- Job: closes the opening in the nose of a small camera drone, lets a status lamp behind it show, and carries two light pipes.
- Datum: centre line, on the nose's front face, at lamp height. The face is bowed to a radius of about 101 mm and, from the datum up, leans back 3°. Below the datum it draws back again, by 0.4 mm at the opening's lower edge in the middle.
- Opening: 43.6 mm wide between its rounded tips; at the middle it reaches from 4.3 mm below the datum to 5.0 mm above.
- Light pipes: 18.7 mm either side, at datum height; stem 2.55 mm, with a 3.4 mm collar behind.
- Holding: 12 mm either side, the wall under the opening ends 2.3 mm behind the datum and a post begins at 3.9 mm. The part goes in from above, before the roof is on.
- A circuit board stands 6.4 mm behind the datum.
- Load: handling and light knocks only.
- 100,000 a year.

The piece has to look finished, pass light and stay put without screws. I mould it in ABS, 1.5 mm thick, following the bow and lean of the nose and lying about 0.1 mm below its surface. Below the datum the face turns back with the nose: if it kept the lean from above, its lower edge would stand 0.5 mm proud in the middle. It lies 0.6 mm further back at that edge, which leaves 0.9 mm of thickness. The nose draws back less towards the sides, so the lower face has a flatter bow, of 116 mm radius.

Two tabs, 4 mm wide and 1.15 mm thick, drop into the gap between wall and posts, so the grille is trapped once the roof closes above it.

The middle is a lattice of diamonds, 5.4 mm wide and 2.9 mm high in pitch. Its bars widen from 0.6–0.8 mm at the face to 1.15 mm behind, so the mould half that forms the diamonds draws out forwards. A 0.9 mm rim ties the bars together.

The ends stay solid round the light pipes. Each has a 2.6 mm hole, which leaves 0.05 mm for cement, in a shallow sunken field. The field ends 0.4 mm from the grille's tip. With its outer corner 0.5 mm further out, only 0.04 mm would be left, a feather edge that the melt will not fill cleanly.

The part in CadQuery (millimetres):

```python
"""Grille. Diamond lattice between the two light pipes; two tabs lie behind the wall under the opening.

The nose points to -y and z is up; the brief's datum is at (0, -80.6, 37.8).
"""

import math
import cadquery as cq

DOME = [(-83, 21, 43.4, 3.4), (-78, 22.9, 45.6, 3.4), (-72, 25.2, 47.8, 3.4), (-66, 26.9, 49.3, 3.5), (-60, 27, 50.4, 3.5),
        (-53, 26, 51.4, 3.6), (-44, 24.3, 52.3, 3.8), (-30, 22.8, 53, 4), (-15, 22.1, 53.3, 4.2), (0, 22, 53.3, 4.2),
        (18, 22, 52.8, 4.2), (38, 22, 51.8, 4.4), (61, 22, 49.2, 4.6)]
NOSE_Y, NOSE_CORNER, NOSE_BOW, NOSE_LEAN = -80.6, -78.2, 2.6, 3
LOWER_RADIUS, LOWER_LEAN = 116, -5.2  # below the datum the nose is flatter, and leans back as it falls
RIM_FRONT = 37.7
GRILLE = [(0, 33.5, 60), (15, 33.8, 10), (22.6, 36.7, 1.6), (19.8, 41.1, 3), (9, 42.6, 40), (0, 42.8, 60)]  # half outline: x, z, radius
LATTICE = (5.4, 2.9)
LATTICE_HALF = 15.8
GRILLE_RIM = 1
GRILLE_BACK = 1.6
BAR = (0.55, 1.15)  # the lattice's bars widen from face to back
EYE_X = 18.7
EYE_Z = 37.8
EYE = 2.6
EYE_SOCKET = [(17, 35.7, 1.5), (21.7, 37.2, 0.6), (19.2, 40.2, 1.6), (17, 39.8, 1.2)]  # leaves 0.4 mm at the grille's tip
GRILLE_TAB = (9, 13, 32.3, 34.5)


def whole(half):
    """A symmetric outline from its left half."""
    return [*half, *[(-p[0], *p[1:]) for p in reversed(half) if p[0]]]


def front_plane():
    """The plane behind the grille from which tools are extruded forward, to -y."""
    return cq.Workplane("XZ", origin=(0, -70, 0))


def from_front(points, inset=0.0):
    """A prism through counterclockwise corners (x, z, radius), its sides moved in by inset."""
    spots = [cq.Vector(x, z) for x, z, _ in points]
    arcs = []
    for k, spot in enumerate(spots):
        a = (spot - spots[k - 1]).normalized()
        b = (spots[(k + 1) % len(spots)] - spot).normalized()
        reach = points[k][2] * math.tan(a.getAngle(b) / 2)
        arcs.append((spot - a * reach + cq.Vector(-a.y, a.x) * inset,
                     spot + b * reach + cq.Vector(-b.y, b.x) * inset))
    profile = front_plane().moveTo(arcs[0][1].x, arcs[0][1].y)
    for start, end in [*arcs[1:], arcs[0]]:
        profile = profile.lineTo(start.x, start.y).tangentArcPoint((end.x, end.y), relative=False)
    return profile.close().extrude(20)


def between(rows, at):
    """The row at a place along the first column, on curves that never overshoot."""
    rates = [[(v - u) / (b[0] - a[0]) for u, v in zip(a, b)] for a, b in zip(rows, rows[1:])]
    slopes = [rates[0], *([2 * p * q / (p + q) if p * q > 0 else 0 for p, q in zip(a, b)] for a, b in zip(rates, rates[1:])), rates[-1]]
    k = min(max(sum(r[0] <= at for r in rows) - 1, 0), len(rows) - 2)
    h = rows[k + 1][0] - rows[k][0]
    t = (at - rows[k][0]) / h
    return [(1 + 2 * t) * (1 - t) ** 2 * a + t * (1 - t) ** 2 * h * p + t * t * (3 - 2 * t) * b + t * t * (t - 1) * h * q
            for a, b, p, q in zip(rows[k], rows[k + 1], slopes[k], slopes[k + 1])]


def half_width(y):
    return between(DOME, y)[1]


NOSE_RADIUS = (half_width(NOSE_CORNER) ** 2 + NOSE_BOW ** 2) / (2 * NOSE_BOW)


def behind_nose(inset=0.0, radius=NOSE_RADIUS, angle=NOSE_LEAN):
    """All that lies behind a bowed face, which leans back as it rises, or as it falls if the angle is negative."""
    levels = [(radius - inset - (z - RIM_FRONT) * math.tan(math.radians(angle)), z) for z in (15, 60)]
    return (
        cq.Workplane("XZ", origin=(0, NOSE_Y + radius, 0))
        .polyline([(0, 15), *levels, (0, 60)])
        .close()
        .revolve(360, (0, 0, 0), (0, 1, 0))
    )


pitch, rise = LATTICE


def cell(inset):
    """The corners of one diamond of the lattice, its sides moved in by inset."""
    scale = 1 - 2 * inset * math.hypot(pitch, rise) / (pitch * rise)
    x, z = scale * pitch / 2, scale * rise / 2
    return [(-x, 0), (0, -z), (x, 0), (0, z)]


frame = from_front(whole(GRILLE), GRILLE_RIM).intersect(
    cq.Workplane("XY").box(2 * LATTICE_HALF, 30, 20).translate((0, -80, 40))
)
diamonds = []
for x, z in [((i + j % 2 / 2) * pitch, EYE_Z + 0.4 + j * rise / 2) for i in range(-3, 4) for j in range(-2, 3)]:
    if abs(x) > LATTICE_HALF + pitch / 2:
        continue
    face = NOSE_Y + x * x / (2 * NOSE_RADIUS)
    diamond = (
        cq.Workplane("XZ", origin=(x, face - 0.4, z))
        .polyline(cell(BAR[0] / 2 - 0.08)).close()
        .workplane(offset=-1.5)
        .polyline(cell(BAR[1] / 2)).close()
        .workplane(offset=-1.3)
        .polyline(cell(BAR[1] / 2)).close()
        .loft(ruled=True)
        .intersect(frame)
    )
    if diamond.val().Volume() > 2.5:
        diamonds.append(diamond)

shape = from_front(whole(GRILLE), 0.1)
grille = (
    shape.intersect(behind_nose(0.1).cut(behind_nose(GRILLE_BACK)))
    .intersect(behind_nose(0.1, LOWER_RADIUS, LOWER_LEAN))  # below the datum the face turns back with the nose
)

# tabs
x0, x1, z0, z1 = GRILLE_TAB
tab = (
    front_plane()
    .moveTo((x0 + x1) / 2, (z0 + z1) / 2)
    .rect(x1 - x0, z1 - z0)
    .extrude(20)
    .cut(behind_nose(3.2))
)
tab = tab.intersect(shape).intersect(behind_nose(1.2)).union(tab.intersect(behind_nose(2.05)))
grille = grille.union(tab).union(tab.mirror("YZ"))

for diamond in diamonds:
    grille = grille.cut(diamond)

socket = from_front(EYE_SOCKET).cut(behind_nose(0.45))
grille = grille.cut(socket).cut(socket.mirror("YZ"))

eyes = front_plane().pushPoints([(EYE_X, EYE_Z), (-EYE_X, EYE_Z)]).circle(EYE / 2).extrude(15)
result = grille.cut(eyes)
```
